- Ties together the two side walls of a hand winch at the drum's axle, and carries the drum's load into them.
- Datum: the outer face of the crank-side wall. The other wall's outer face is 100 mm away. Both walls are 3.5 mm thick, with reamed 12.2 mm holes.
- A steel sleeve, 18 mm outside, 12.4 mm bore and 93 mm long, is clamped between the walls. The drum turns on it.
- A 2.5 mm washer and an M12 lock nut 14.4 mm high go on the far side.
- At the rated pull: up to about 12 kN sideways at the more loaded wall, and 250 N m of bending shared with the sleeve.
- Rain and road salt. 50,000 a year.

The worst shear is at a wall. There 12 kN shears a 12 mm shank at 12,000 / 113 = 106 MPa. In bending, bolt and sleeve share 250 N m by their stiffness, which puts about 300 MPa on the bolt's surface. Class 8.8 carries both, so I use 23MnB4, cold headed and zinc plated, with the thread rolled.

The shank stays plain through both walls, so that no thread bears in the reamed holes. It has 0.2 mm of play there.

Walls, washer and nut add up to 100 + 2.5 + 14.4 = 116.9 mm. A length of 120 mm leaves 3 mm showing beyond the lock nut. The head is the usual M12 hexagon, 18 mm across flats and 7.5 mm high, and the tip has a 0.6 mm chamfer to find the holes.

The part in CadQuery (millimetres):

```python
"""Axle bolt."""

import math

import cadquery as cq

AXLE_D = 12
AXLE_L = 120
HEX = {6: (10, 4, 5.2, 7), 8: (13, 5.3, 6.8, 9.2), 12: (18, 7.5, 10.8, 14.4)}  # across flats, head, nut, lock nut


def hexagon(af, height):
    prism = cq.Workplane("XY").polygon(6, af / math.cos(math.radians(30))).extrude(height)
    return (
        cq.Workplane("XY")
        .circle(af * 0.58)
        .extrude(height)
        .edges("%CIRCLE")
        .chamfer(af * 0.075)
        .intersect(prism)
    )


d = AXLE_D
length = AXLE_L

bolt = (
    hexagon(*HEX[d][:2])
    .union(cq.Workplane("XY").circle(d / 2).extrude(-length))
    .faces("<Z")
    .edges()
    .chamfer(0.6)
)

result = bolt
```
